- A pair of these gears takes the drive, one to one, between two parallel shafts 55 mm apart in a robot's wrist.
- Both shafts are 12 mm, with 4 x 4 x 10 keys. The length for the hub is 12 mm on each.
- Datum for each gear: outer end of its hub, z inward. One hub's outer end bears on a bearing ring 18 mm across; the other stands in a 20 mm hole.
- The teeth have room from z = 7 to 17, in bores of 60 mm.
- On one shaft a bearing retainer, 44 mm across, fills z = 12.5 to 16.7.
- Peak torque 1.9 N m, up to 3,400 rpm, in grease.
- Play in the mesh is allowed up to 0.12 mm.
- 600 a year; one shape for both places saves a set-up.

With a ratio of one and 55 mm between the shafts, module 1 and 55 teeth fit exactly, and both gears can be the same.

Tooth load is only 1.9 / 0.0275 = 69 N, but the teeth pass at nearly 10 m/s, so wear decides. 16MnCr5 is hobbed and case-hardened, then the bore is ground. The flanks stay unground, so each tooth is cut 0.06 mm thin to leave room for growth in hardening. That gives the allowed 0.12 mm in the mesh.

The retainer stands where the rim has to run. The gear is therefore dished: a 4 mm web, and a rim that reaches on over the retainer with a 46 mm bore, 1 mm clear all round. The teeth are 8 mm wide, from z = 8 to 16, with 1 mm left at each end.

The hub is 18 mm across, to match the bearing ring and enter the 20 mm hole. That leaves just 1.2 mm over the middle of the keyway and 0.95 mm at its corners, accepted because the key carries only about 320 N.

CAD program (CadQuery, mm):

```python
"""Axis 6 gear."""

import math
import cadquery as cq

LEAD_IN = 0.5


def polar(r, angle):
    return r * math.cos(math.radians(angle)), r * math.sin(math.radians(angle))


BACKLASH = 0.06  # off each tooth: the flanks are not ground, so this takes their growth in hardening


def toothed(blank, module, teeth, start, end):
    """Cuts 20 degree involute gaps into a blank, with a tooth on +x."""
    pitch_r = module * teeth / 2
    base_r, root_r, tip_r = pitch_r * math.cos(math.radians(20)), pitch_r - 1.25 * module, pitch_r + 1.05 * module

    def involute(r):
        a = math.acos(base_r / r)
        return math.tan(a) - a

    def flank(r, side):
        half = (math.pi / 2 + BACKLASH / module) / teeth + involute(r) - involute(pitch_r)
        return polar(r, 180 / teeth + side * math.degrees(half))

    gap = (
        cq.Workplane("XY", origin=(0, 0, start))
        .moveTo(*flank(root_r, 1))
        .threePointArc(flank(pitch_r, 1), flank(tip_r, 1))
        .lineTo(*polar(tip_r + module, 180 / teeth))
        .lineTo(*flank(tip_r, -1))
        .threePointArc(flank(pitch_r, -1), flank(root_r, -1))
        .close()
        .extrude(end - start)
        .val()
    )
    gaps = [gap.rotate(cq.Vector(0, 0, 0), cq.Vector(0, 0, 1), 360 * k / teeth) for k in range(teeth)]
    return blank.cut(cq.Workplane(obj=cq.Compound.makeCompound(gaps)))


KEY_WIDTH, KEY_DEPTH = 4, 1.8  # DIN 6885: width, depth in hub

GEAR_6_L = 12
MODULE, TEETH, START, END = 1, 55, 8, 16
TIP_R = MODULE * (TEETH + 2) / 2
HUB_R, BORE_R, DISH_R = 18 / 2, 12 / 2, 46 / 2

# dished, to reach over the bearing retainer
blank = (
    cq.Workplane("XZ")
    .polyline([
        (HUB_R - LEAD_IN, 0),
        (HUB_R, LEAD_IN),
        (HUB_R, START),
        (TIP_R - LEAD_IN, START),
        (TIP_R, START + LEAD_IN),
        (TIP_R, END - LEAD_IN),
        (TIP_R - LEAD_IN, END),
        (DISH_R + LEAD_IN, END),
        (DISH_R, END - LEAD_IN),
        (DISH_R, GEAR_6_L),
        (BORE_R + LEAD_IN, GEAR_6_L),
        (BORE_R, GEAR_6_L - LEAD_IN),
        (BORE_R, LEAD_IN),
        (BORE_R + LEAD_IN, 0),
    ])
    .close()
    .revolve(360, (0, 0, 0), (0, 1, 0))
)

keyway = (
    cq.Workplane("XY")
    .center((BORE_R + KEY_DEPTH) / 2, 0)
    .rect(BORE_R + KEY_DEPTH, KEY_WIDTH)
    .extrude(GEAR_6_L)
)

result = toothed(blank, MODULE, TEETH, START, END).cut(keyway)
```
